- Closes the lower end of a wall-hung heated purifier and lets cooling air in.
- It lies in a round recess, 90 mm across and 1.1 deep, and must be clamped there.
- Three M4 screws hold it, on a 43 mm radius at 0, 120 and 240 degrees from the x axis.
- Two gas fittings with 7.94 mm threads pass through, on the axis and at x = -28. Their nuts clamp the plate, under 25.4 mm discs, against a stiff carrier behind it.
- The carrier takes the pipework's forces; the plate has only to stay flat under the nuts.
- Indoors, up to about 55 C.
- 500 a year.

The carrier does the structural work, so thin sheet is enough: 5052-H32, 1.2 mm thick, turret punched and anodised. That stands 0.1 mm out of the recess, and the screws clamp it. At 89.6 mm across it has 0.2 mm of play a side.

Air enters through 2.8 mm holes, staggered at 4.76 mm, which open about 31% of the area they cover. Holes that would leave a web under about 1 mm are left out; at the rim some run out through the edge. None has its centre within 9 mm of a port's, which leaves at least 3.4 mm of metal round the 8.3 mm port holes.

The screws sit too far out for closed holes: a 4.5 mm hole on a 43 mm radius would reach 45.25 mm, past the rim at 44.8. So they get notches, open outwards.

The model, in CadQuery:

```python
"""Front plate."""

from math import cos, hypot, radians, sin
import cadquery as cq

M4_CLEAR = 4.5
SCREW_R = 43
PLATE_D, PLATE_T = 89.6, 1.2
VENT_D, VENT_PITCH = 2.8, 4.76
VENT_WEB = 0.85  # of the thickness; vents that would leave a thinner web are left out
PORT_X = (0, -28)  # inlet, outlet
PORT_HOLE = 8.3
PORT_LAND = 9
PLATE_SCREWS = [(SCREW_R * cos(radians(a)), SCREW_R * sin(radians(a))) for a in (0, 120, 240)]


def vents(lands, land, thickness):
    """Staggered perforations; they run out through the rim, and spare the screws and the lands."""
    reach, web = range(-12, 13), VENT_WEB * thickness
    grid = [(i * VENT_PITCH * sin(radians(60)), (j + (i + 1) % 2 / 2) * VENT_PITCH) for i in reach for j in reach]
    return [(x, y) for x, y in grid
            if ((rim := PLATE_D / 2 - hypot(x, y)) > VENT_D / 2 + web or abs(rim) < VENT_D / 2 - web / 3)
            and all(hypot(x - u, y - v) > (M4_CLEAR + VENT_D) / 2 + web for u, v in PLATE_SCREWS)
            and all(hypot(x - u, y) > land for u in lands)]


result = (
    cq.Workplane("XY")
    .circle(PLATE_D / 2)
    .extrude(PLATE_T)
    .pushPoints(vents(PORT_X, PORT_LAND, PLATE_T))
    .circle(VENT_D / 2)
    .cutBlind(PLATE_T)
    .polarArray(SCREW_R + M4_CLEAR / 2, 0, 360, 3)
    .slot2D(2 * M4_CLEAR, M4_CLEAR)
    .cutBlind(PLATE_T)
    .pushPoints([(x, 0) for x in PORT_X])
    .circle(PORT_HOLE / 2)
    .cutBlind(PLATE_T)
)
```
